This is the wheel centre for a toy robot of up to 700 g with two driven wheels. Measure from the wheel's middle plane, with outward positive.

A hollow rubber tyre, 24 mm wide, stretches over it. The tyre's two beads have a free bore of 40.4 mm, are 2.4 mm wide and start 8.3 mm either side of the middle. The drive comes through a plastic cross axle, 4.8 mm over arms of 1.8 mm. Its end lies at +7.2 mm, and over the last 0.5 mm it tapers to a radius of 1.9 mm. The axle has no shoulder, yet the wheel must stop in the right place. The robot's wall is at -16.1 mm.

Each wheel carries 3.5 N and sees 0.27 N m when a child holds it. It is pushed on and pulled off by hand. Builders also want to fix 4.8 mm pins to its face, 8 mm from the centre. The pins have a collar in the middle, 5.9 mm across and 1.4 mm thick, ridges that grip a 4.9 mm hole, and lips that snap behind a hole 6.2 mm long. 200,000 a year.

The axle has no shoulder, so the hub has to find its own place. Its cross bore narrows towards the nose and stops on the axle's tapered end.

The bore grips over about 4.6 mm only. Behind that the hub clears the axle, which keeps the push by hand short. Only one pair of arm tips is tight, by 0.06 mm. The rest has 0.08 mm of play, so the hub springs slightly oval instead of jamming. At 0.27 N m the arms' flanks press with roughly 7 MPa on average, which ABS carries.

The tyre's beads sit on shoulders 41.4 mm across, a stretch of about 2.5 per cent. A raised band 16.6 mm wide between them keeps them apart. A disc 2.3 mm thick joins rim and centre, with six 4.9 mm pin holes on the 8 mm radius. Behind the recess for a pin's collar the disc alone would leave each hole 1.7 mm long, so the ridges would grip over that length only, and the hole would be 4.5 mm too short for the lips to snap. So a boss 6.9 mm across carries each hole back to -5.3 mm, which makes it 6.2 mm long. The tube behind the disc is 10.4 mm across at its root, so that the bosses run at least 0.5 mm into it. If they only touched it, the mould would need knife edges between them.

The hub is injection-moulded, parted in the middle of the band. The band falls away by 0.15 mm in radius to each side, so both halves draw.

CAD program (build123d, mm):

```python
"""Hub. Deep-dished wheel with six pin holes round a cross bore, which narrows at the nose and so stops on the axle's end."""

from build123d import *

PITCH = 8
HOLE_D, HOLE_L, HOLE_BOSS_D = 4.9, 6.2, 6.9  # a pin's lips snap behind a hole of this length
RECESS_D = 6.2
AXLE_D, AXLE_ARM, AXLE_GRIP, AXLE_PLAY = 4.8, 1.8, 0.06, 0.08
AXLE_NOSE, CROSS_MOUTH = (1.9, 0.6), 0.4  # lead-ins: radius of an axle's end and length of its cone, which starts 0.1 outside the axle, and depth of a cross bore's mouth
AXLE_L = 63.8
AXLE_FROM = 7.4
WHEEL_X = 64
RIM_R, RIM_W, BED_R, BED_W, HUB_HOLES = 20.7, 22, 21.5, 16.6, 6
LOW = (Align.CENTER, Align.CENTER, Align.MIN)
CUT = Mode.SUBTRACT


def turned(profile):
    """The solid that an outline of (radius, z) corners sweeps about z."""
    with BuildPart() as body:
        with BuildSketch(Plane.XZ):
            Polygon(*profile, align=None)
        revolve(axis=Axis.Z)
    return body.part


def cross(grip=0):
    """The section of a cross axle, or of an opening round it."""
    with BuildSketch() as sketch:
        Rectangle(2 * AXLE_D, AXLE_ARM - grip)
        Rectangle(AXLE_ARM - grip, 2 * AXLE_D)
        Circle((AXLE_D - grip) / 2, mode=Mode.INTERSECT)
    return sketch.sketch


def cross_bore():
    """Grips the tips of one pair of arms and has play elsewhere, so that the hub springs oval and a hand slides it along the axle"""
    with BuildSketch() as gripping:
        Rectangle(2 * AXLE_D, AXLE_ARM + AXLE_PLAY)
        Circle((AXLE_D - AXLE_GRIP) / 2, mode=Mode.INTERSECT)
    with BuildSketch() as sketch:
        Rectangle(AXLE_ARM + AXLE_PLAY, 2 * AXLE_D)
        Circle((AXLE_D + AXLE_PLAY) / 2, mode=Mode.INTERSECT)
        add(gripping.sketch)
    return sketch.sketch


def cut_cross_mouth(z, way):
    """The lead-in of a cross bore that opens at z, upward (1) or downward (-1)."""
    sections = [section.moved(Pos(0, 0, height)).face() for section, height in ((cross(-CROSS_MOUTH), z), (cross_bore(), z - way * CROSS_MOUTH))]
    loft(sections, ruled=True, mode=CUT)


def pointed(start, end):
    """The round within which a cross axle lies between two ends on z, with a lead-in at each."""
    (nose, ramp), full = AXLE_NOSE, AXLE_D / 2 + 0.1
    return turned([(0, start), (nose, start), (full, start + ramp), (full, end - ramp), (nose, end), (0, end)])


HUB_DISC, HUB_NOSE, HUB_GRIP = (-0.8, 1.5), 7.5, 5.8

edge, bed, (back, face) = RIM_W / 2, BED_W / 2, HUB_DISC
with BuildPart() as bore:
    add(pointed(-edge, AXLE_FROM + AXLE_L - WHEEL_X))
    Cylinder(AXLE_NOSE[0], RIM_W)
    extrude(cross_bore(), RIM_W, both=True, mode=Mode.INTERSECT)
with BuildPart() as piece:
    add(turned([(0, HUB_NOSE), (3.9, HUB_NOSE), (4.1, face), (17.9, face), (18.4, edge), (RIM_R, edge), (RIM_R, bed), (BED_R - 0.15, bed), (BED_R, 0),
                (BED_R - 0.15, -bed), (RIM_R, -bed), (RIM_R, -edge), (18.9, -edge), (18.7, back), (5.2, back), (5, -edge), (3.3, -edge),
                (3.05, HUB_NOSE - HUB_GRIP), (0, HUB_NOSE - HUB_GRIP)]))
    add(bore.part, mode=CUT)
    cut_cross_mouth(HUB_NOSE - HUB_GRIP, -1)
    recess = 0.6
    foot = face - recess - HOLE_L
    with Locations((0, 0, foot)), PolarLocations(PITCH, HUB_HOLES):  # drafted bosses that carry the pin holes back
        Cone(HOLE_BOSS_D / 2, HOLE_BOSS_D / 2 + 0.1, -foot, align=LOW)
    with Locations((0, 0, face)), PolarLocations(PITCH, HUB_HOLES):
        CounterBoreHole(HOLE_D / 2, RECESS_D / 2, recess, PITCH)

result = piece.part
```
